When a fuse blows, this part shoots out of its end, trips a switch and shows people that the fuse has gone. Measure from its tip at rest. It runs through a 10.6 mm hole and an O-ring made for a 10 mm shaft, then a bead of about 10.4 mm bore. The bead's rear flank slopes at 45° from 13 mm across, 7 mm behind the tip. That bead must stop it after 35 mm. Behind the bead is a liner of 11.7 mm bore, with four spring tines whose ends close in 13.8 mm behind the datum once it has passed.

A brass seat, 8.5 mm across and 7.5 mm long with a 7.8 mm neck at its rear, pushes from inside with 79 N; the 8 mm spring follows it. The part must not slip off the seat. Once out, it takes an 80 N push back. Quantity: 30,000 a year.

A light, hollow pin wastes little of the spring's energy. It is impact-extruded from 3003 aluminium with a 0.7 mm wall, then flared, and anodised red so that it shows.

The outside is 10 mm for the O-ring, and the 8.6 mm bore takes both seat and spring. The rear is flared to an 11.4 mm skirt, which runs in the liner with 0.15 mm all round but cannot pass the bead. The flare is at 45° and starts 40.5 mm from the tip, so it meets the bead's flank after 35 mm of travel.

Overall length is 48 mm. With the pin out, its rear edge is then 0.8 mm ahead of the tines, which gives them room to snap in. An 80 N push makes 80/(π × 9.3 × 0.7) = 3.9 MPa in the wall. After fitting, a groove 0.4 mm deep is crimped into the seat's neck to keep the two together.

The part in CadQuery (millimetres):

```python
"""Striker pin. Crimped into the spring seat's neck; its skirt runs in the catch and stops against the housing's bead."""

from math import radians, sin, tan
import cadquery as cq

CONTACT_L = 33
BODY_L = 442
CAP_T = 1
NOSE_R = 5
NOSE_ANGLE = 70
STROKE = 35
PIN_D = 10
PIN_L = 48
PIN_T = 0.7
PIN_R = 1.5
SKIRT_D = 11.4
PIN_SUNK = 0.5
HOUSING_D = 14
HOUSING_T = 0.5
HOUSING_SUNK = 1.1
GLAND_L = 3.4
STOP_DEPTH = 1.4
SEAT_L = 7.5
NECK_L = 2
CRIMP_W, CRIMP_DEPTH = 2.2, 0.4
MITRE = tan(radians(45 / 2))  # a 45 degree bend lies this far on, per thickness, on a wall's other face
NOSE_L = NOSE_R * sin(radians(NOSE_ANGLE))
LID_AT = BODY_L / 2 + CONTACT_L - NOSE_L + NOSE_R - CAP_T
HOUSING_AT, PIN_AT = LID_AT - HOUSING_SUNK, LID_AT - PIN_SUNK
STOP_AT = HOUSING_AT - GLAND_L - 2 * STOP_DEPTH - MITRE * HOUSING_T
HOUSING_R = HOUSING_D / 2
PIN_NOSE_L = PIN_AT + STROKE - STOP_AT - (HOUSING_R - HOUSING_T - PIN_D / 2)
CRIMP_Z = NECK_L / 2 - SEAT_L - PIN_T
PIN_CRIMP = [(PIN_D / 2, CRIMP_Z + CRIMP_W / 2, 1.5 * PIN_T), (PIN_D / 2 - CRIMP_DEPTH, CRIMP_Z, PIN_T / 2),
             (PIN_D / 2, CRIMP_Z - CRIMP_W / 2, 1.5 * PIN_T)]
PIN_WALL = [(0, 0), (PIN_D / 2, 0, PIN_R), (PIN_D / 2, -PIN_NOSE_L, PIN_T),
            (SKIRT_D / 2, -PIN_NOSE_L - (SKIRT_D - PIN_D) / 2, 1.5 * PIN_T), (SKIRT_D / 2, -PIN_L)]
wall = [*PIN_WALL[:2], *PIN_CRIMP, *PIN_WALL[2:]]
thickness = PIN_T


def turned(inset):
    """The solid within the wall's outer face, set in by inset, with its bends rounded."""
    profile = cq.Workplane("XZ").moveTo(0, -inset)
    for before, (x, z, radius), after in zip(wall, wall[1:], wall[2:]):
        corner = cq.Vector(x, z)
        back = (cq.Vector(*before[:2]) - corner).normalized()
        ahead = (cq.Vector(*after[:2]) - corner).normalized()
        reach = radius / tan(back.getAngle(ahead) / 2)
        start = corner + back * reach + cq.Vector(-back.y, back.x) * inset
        end = corner + ahead * reach + cq.Vector(ahead.y, -ahead.x) * inset
        profile = profile.lineTo(start.x, start.y).tangentArcPoint((end.x, end.y), relative=False)
    return (
        profile.lineTo(SKIRT_D / 2 - inset, -PIN_L)
        .lineTo(0, -PIN_L)
        .close()
        .revolve(360, (0, 0, 0), (0, 1, 0))
    )


result = turned(0).cut(turned(thickness))
```
